We need a removable wall across the rear of a drone's pod. It keeps a fuel cell's warm exhaust from returning to its intake, and it comes out when the cell is serviced.

Measure x from the centre plane and z from the ground. The pod's outside corners are (±101, 237), (±139, 167), (±135, 91) and (±58, 30), and its wall is 1.2 mm. Four posts in the pod, drilled for 2.9 mm tapping screws, stand ahead of the wall at (±127, 100) and (±118, 190). An exhaust duct of 192 × 100 mm with 20 mm corners passes through at (0, 144). A power socket, 13 wide and 28 high, sits at (113, 158) and is pushed forward whenever the tail cone is plugged in. The cone's four straps, 3 mm thick, are screwed to the inside of the pod's top and belly, and end 0.5 mm behind this wall.

Air pressure is slight. The air is warm and sometimes damp. Weight matters. 30 a year.

This is a flat baffle with little load, so it should be a flat sheet. I use 3 mm birch plywood, laser-cut in one pass with every opening. Bare plywood would warp in the damp air, and its plies could part. So I take a grade with waterproof glue, EN 314-2 class 3, and give it two thin coats of lacquer on its faces, outer edge and screw holes before duct and socket are glued in. The edges of their two openings stay bare for the glue, which seals them. The sheet weighs about 58 g and the lacquer 3 g, together 61 g; 1.5 mm aluminium would weigh about 116 g, nearly twice that.

The outline follows the pod's eight corners with 0.4 mm of play all round, so the frame slides out without scraping and little air gets past. The cone's straps overlap its edge by 2.6 mm, so they come off first. The duct and socket openings are 0.1 mm larger on each side than the parts, which leaves a bond line. A strip of about 10 mm stands between them, so the socket is glued in on all four sides.

Four 3.5 mm holes clear the screws and take up some scatter in the posts. The posts stand ahead of the frame, so the push of the connector goes straight into them and not into the screws.

The part in CadQuery (millimetres):

```python
"""Rear frame. Parts the stack's intake from its exhaust; it unscrews to let stack and avionics out.
Drawn flat: x is the pod's x, y is the height z from the ground, and the thickness runs aft from the front face."""

import cadquery as cq

POD = (237, 101, 139, 167, 135, 91, 58, 30, 0)  # top z, top half width, chine half width, chine z, bilge half width, bilge z, belly half width, belly z, roundness
POD_REAR = -275
SHELL = 1.2
PLY = 3  # birch plywood with waterproof glue, EN 314-2 class 3; lacquered twice, but not in the duct's and socket's openings
GLUE = 0.1
POWER_PLUG = (28, 13, 16)
CONE_PLUG_AT = (113, POD_REAR + 3, 158)
REAR_FRAME_SCREWS = [(127, 100), (-127, 100), (118, 190), (-118, 190)]
STACK = (196, 100, 140)
STACK_AT = (0, -202, 74)


def pod_corners(row, wall=0):
    """The eight corners (x, z) of a pod section, clockwise from the top right, wall inside it."""
    top, top_half, chine, chine_z, bilge, bilge_z, belly, belly_z = row[:8]
    right = [cq.Vector(top_half, top), cq.Vector(chine, chine_z), cq.Vector(bilge, bilge_z), cq.Vector(belly, belly_z)]
    ring = right + [cq.Vector(-p.x, p.y) for p in right[::-1]]
    inward = [cq.Vector((b - a).y, -(b - a).x).normalized() for a, b in zip(ring, ring[1:] + ring[:1])]
    moved = [p + (inward[k - 1] + inward[k]) * (wall / (1 + inward[k - 1].dot(inward[k]))) for k, p in enumerate(ring)]
    return [(p.x, p.y) for p in moved]


stack_opening = (
    cq.Workplane("XY")
    .center(0, STACK_AT[2] + STACK[2] / 2)
    .rect(STACK[0] - 4 + 2 * GLUE, 100 + 2 * GLUE)
    .extrude(PLY)
    .edges("|Z")
    .fillet(20)
)
plug_opening = (
    cq.Workplane("XY")
    .center(*CONE_PLUG_AT[::2])
    .rect(POWER_PLUG[1] + 2 * GLUE, POWER_PLUG[0] + 2 * GLUE)
    .extrude(PLY)
)
screw_holes = cq.Workplane("XY").pushPoints(REAR_FRAME_SCREWS).circle(1.75).extrude(PLY)

frame = (
    cq.Workplane("XY")
    .polyline(pod_corners(POD, SHELL + 0.4))
    .close()
    .extrude(PLY)
    .cut(stack_opening)
    .cut(plug_opening)
    .cut(screw_holes)
)

result = frame
```
